This part closes the front end of a short slide rail and carries the hand-turned screw that feeds a frame along it.

Take the centre of the rail's end face as datum. The face is 50.8 mm wide and 25.4 high, with M6 threads 12.7 to each side. The screw's axis runs parallel to the rail, 22 mm above the datum. Its steel knob has a 9.92 mm journal, which we cut to the length your part needs. A spring washer and a thrust washer hold the journal endways, one on each face.

A drive rack bolts on in front with the same two M6 screws and pulls sideways with up to 60 N. The screw itself sees about 5.5 N along its axis, toward the knob. It is turned slowly by hand and must not wobble, because one turn changes a test force by half a newton. One a year.

Strength decides little here: 5.5 N pulls the plate away from the rail, 22 mm above the two M6 screws that hold it, and bends it by about 120 N mm. The journal's support decides the thickness. In 6.35 mm aluminium the 0.08 mm of play lets the screw tilt only half as far as it would in a 3 mm plate.

The outline is laser cut. The bearing is then drilled and reamed to 10 mm, because a laser edge is too rough and tapered for a journal. Aluminium is good enough as a bearing for slow hand turning.

The plate is 48 mm wide at the foot, just inside the rail's 50.8, and tapers to 28 at the top, 55 mm up, with the corners taken off. Two 6.6 mm holes let the M6 screws clamp rack, plate and rail together. A further 5 mm hole sits near the top.

CAD program (FreeCAD, mm):

```python
"""Right knob plate."""

import FreeCAD as App
import Part
from FreeCAD import Vector

CLEAR = {3: 3.4, 4: 4.5, 5: 5.5, 6: 6.6}
BASE_T = 9.5
FOOT_H = 6
DECK = FOOT_H + BASE_T
BAR = 25.4
HALF = BAR / 2
SLIDER_H = 16
TRUCK_PLATE = (104, 64, 1.9)
CROSS_Z = DECK + SLIDER_H + TRUCK_PLATE[2] + HALF
KNOB_PLATE_T, KNOB_PLATE_H, KNOB_PLATE_FOOT, KNOB_PLATE_TOP = 6.35, 55, 48, 28
JOURNAL_D = 10
SADDLE_WEB = 7
PAD_PLAY = 0.02
PAD_T = 2.3
SADDLE_TOP = CROSS_Z + HALF + PAD_PLAY + PAD_T + SADDLE_WEB


def both_sides(half):
    return half + [Vector(-p.x, p.y, p.z) for p in reversed(half)]


top = KNOB_PLATE_H - HALF
foot = Vector(KNOB_PLATE_FOOT / 2, -HALF, 0)
corner = Vector(KNOB_PLATE_TOP / 2, top, 0)
slope = (foot - corner).normalize()

# The top corners are chamfered by 3 along both edges
points = both_sides([foot, corner + slope * 3, corner - Vector(3, 0, 0)])
plan = Part.Face(Part.makePolygon(points + points[:1]))
plate = plan.extrude(Vector(0, 0, KNOB_PLATE_T))
upright = [e for e in plate.Edges if abs(e.CenterOfMass.z - KNOB_PLATE_T / 2) < 0.01]
plate = plate.makeFillet(1.5, upright)

holes = [
    Part.makeCylinder(CLEAR[6] / 2, KNOB_PLATE_T, Vector(-BAR / 2, 0, 0)),
    Part.makeCylinder(CLEAR[6] / 2, KNOB_PLATE_T, Vector(BAR / 2, 0, 0)),
    Part.makeCylinder(2.5, KNOB_PLATE_T, Vector(0, top - 8, 0)),
    Part.makeCylinder(JOURNAL_D / 2, KNOB_PLATE_T, Vector(0, SADDLE_TOP - CROSS_Z, 0)),
]

result = plate.cut(holes)
Part.show(result)
```
